- Turns a latch bar under the edge of a boat seat's slide plate when the user swings a paddle.
- Datum: the plate's middle, along the rod's axis.
- Bearings: 6.4 mm bores, 147.5 to 162.5 mm out on both sides. Both are slid on from the end away from the paddle.
- Latch bar: an aluminium eye with a 6.3 mm bore, from -147 to +147 mm, interrupted from -128 to -113 mm by a spring. It slides on from the same end and must then turn with the rod.
- Paddle: plastic, hanging square to the axis at +179.5 mm. Its grip is centred 104 mm from the axis; it must neither turn nor pull off.
- Load: 60 N on the grip with the latch at its stop, factor 1.5.
- Salt spray; 12,000 a year.

A single bent wire can be shaft and handle core at once. It is hard-drawn 316 stainless, 6 mm thick, passivated. The worst case is 60 × 104 = 6.2 N m. In bending that gives 294 MPa against a yield of 560 MPa, a factor of 1.9. A 5 mm wire would reach 508 MPa, a factor of only 1.1.

The long arm is straight and smooth, so bearings and bar slide on from the free end, which finishes flush with the outer bearing. The corner has a 9 mm centre-line radius, one wire diameter on the inside, so the wire bends without cracking.

Four shallow dimples, 3.5 mm wide, lie at ±105 and ±137 mm, clear of the spring. The bar's eye is crimped into them, which locks it against turning and sliding.

The leg ends 90 mm from the axis. Its last 12 mm is flattened to 11.8 × 2.4 mm, so the moulded paddle can't twist or slip off.

The part in CadQuery (millimetres):

```python
"""Release rod. Along X, with its leg down Z. The latch bar is crimped into four dimples; the paddle holds on a spade end."""

import cadquery as cq

ROD_D = 6
LEG_X = 179.5
ROD_BEND = 9
BEARING_X = 155
BEARING_L = 15
CRIMPS = (-137, -105, 105, 137)
LEG_L = 90
SPADE_L = 12
DIMPLE_D = 3.5
DIMPLE_DEPTH = 0.8

path = (
    cq.Workplane("XZ")
    .moveTo(-BEARING_X - BEARING_L / 2, 0)
    .lineTo(LEG_X - ROD_BEND, 0)
    .tangentArcPoint((ROD_BEND, -ROD_BEND))
    .lineTo(LEG_X, SPADE_L + 1.2 * ROD_D - LEG_L)
)
rod = cq.Workplane("YZ", origin=(-BEARING_X - BEARING_L / 2, 0, 0)).circle(ROD_D / 2).sweep(path)

neck = cq.Sketch().rect(ROD_D + 0.04, ROD_D + 0.04).vertices().fillet(ROD_D / 2).reset()
spade = cq.Sketch().rect(1.96 * ROD_D, 0.4 * ROD_D).vertices().fillet(0.05).reset()
rod = rod.union(
    cq.Workplane("XY", origin=(LEG_X, 0, SPADE_L + 1.2 * ROD_D - LEG_L))
    .placeSketch(neck, spade.moved(cq.Location(cq.Vector(0, 0, -1.2 * ROD_D))))
    .loft()
)
rod = rod.union(cq.Workplane("XY", origin=(LEG_X, 0, SPADE_L - LEG_L)).placeSketch(spade).extrude(-SPADE_L))

dimple = (
    cq.Workplane("XZ")
    .polyline([(0, 0), (DIMPLE_D / 2, 0), (DIMPLE_D / 2, DIMPLE_DEPTH), (0, DIMPLE_DEPTH + 0.3 * DIMPLE_D)])
    .close()
    .revolve(360, (0, 0), (0, 1))
)
for x in CRIMPS:
    rod = rod.cut(dimple.translate((x, 0, -ROD_D / 2)))

result = rod
```
